When a tracked robot reverses hard, the track pulls its sprung idler lever backward. A fixed stop between the two side plates has to catch the lever.

- Plates: inner faces 34 mm either side of the middle, 5 mm thick, each with a 12.03 mm hole on the stop's axis.
- Lever: two cheeks, from 12.2 to 17.2 mm either side of the middle. Each lands with a round notch of 8.5 mm radius.
- Landing force: about 1 kN at peak pull, shared by the cheeks and repeated at every hard reversal or braking.
- The stop must also keep the plates at their spacing, and must be removable from outside.
- Open to mud and spray.
- Quantity: 120 a year.

A notch of 8.5 mm radius suits a 16 mm pin, which seats in it with a little room for dirt and paint. So the stop is a sleeve of 16 mm bright C45 bar on a plain C45 rod.

Each cheek presses with 500 N, about 21.5 mm from the plate that supports it. That makes 10.8 N m, or 64 MPa in the rod even without the sleeve's help, low enough for endless landings.

The rod is 11.97 mm thick and 77 mm long, and reaches 4.5 mm into each plate. The sleeve has a bore of 12.1 mm, and is 68 mm long to space the plates. It is a separate piece, to be made to these sizes with 0.5 mm chamfers outside, and the model is the rod alone. The rod ends 0.5 mm inside each plate's outer face. A flanged screw in its M8 thread therefore pulls the plate onto the sleeve. The threads are blind and 13.5 mm deep, which leaves the rod solid where the lever lands. Zinc plating is enough protection, as the lever only touches and doesn't slide. The rod goes in greased, so that rust doesn't bind it in the sleeve.

In one piece, the stop couldn't be removed from outside: a 16 mm shank doesn't pass the 12.03 mm holes, so a side plate would have to come off first. With the screw on the hull's side out, the rod draws out by the other, away from the hull. That frees the sleeve, which leaves past the plates' edge once the lever is swung forward.

The model, in OpenSCAD:

```openscad
// Stop pin: a rod that draws out through the side plates. The sleeve that spaces them is a separate piece.

$fn = 96;

EDGE = 0.5;  // lead-in chamfers
TAP_DRILL = 6.8;
PITCH = 1.25;
SLIP = 0.03;  // off a spigot or shaft that is pushed in by hand
PLATE_IN = 34;
SPIGOT_LONG = 4.5;
EYE_SPIGOT = 12;
EYE_SCREW = 8;
EYE_TAP = 13.5;

half = PLATE_IN;
end = half + SPIGOT_LONG;

// Half the section of a tapped blind hole, as [radius, depth], from its point to its mouth.
function tapped(d, deep) =
    let (core = TAP_DRILL / 2, drilled = deep + 3 * PITCH)
    [[0, drilled + core * tan(20)], [core, drilled], [core, deep], [d / 2, deep], [d / 2, 0]];

// The end of a plain rod that enters a plate, from its tip to its full diameter.
function rod_end(d, half) =
    let (r = (d - SLIP) / 2, end = half + SPIGOT_LONG)
    [[r - EDGE, end], [r, end - EDGE]];

function reversed(points) = [for (i = [len(points) - 1 : -1 : 0]) points[i]];

tip = rod_end(EYE_SPIGOT, half);
hole = tapped(EYE_SCREW, EYE_TAP);

rotate_extrude()
    polygon([
        for (p = hole) [p[0], p[1] - end],
        for (p = tip) [p[0], -p[1]],
        for (p = reversed(tip)) p,
        for (p = reversed(hole)) [p[0], end - p[1]]
    ]);
```
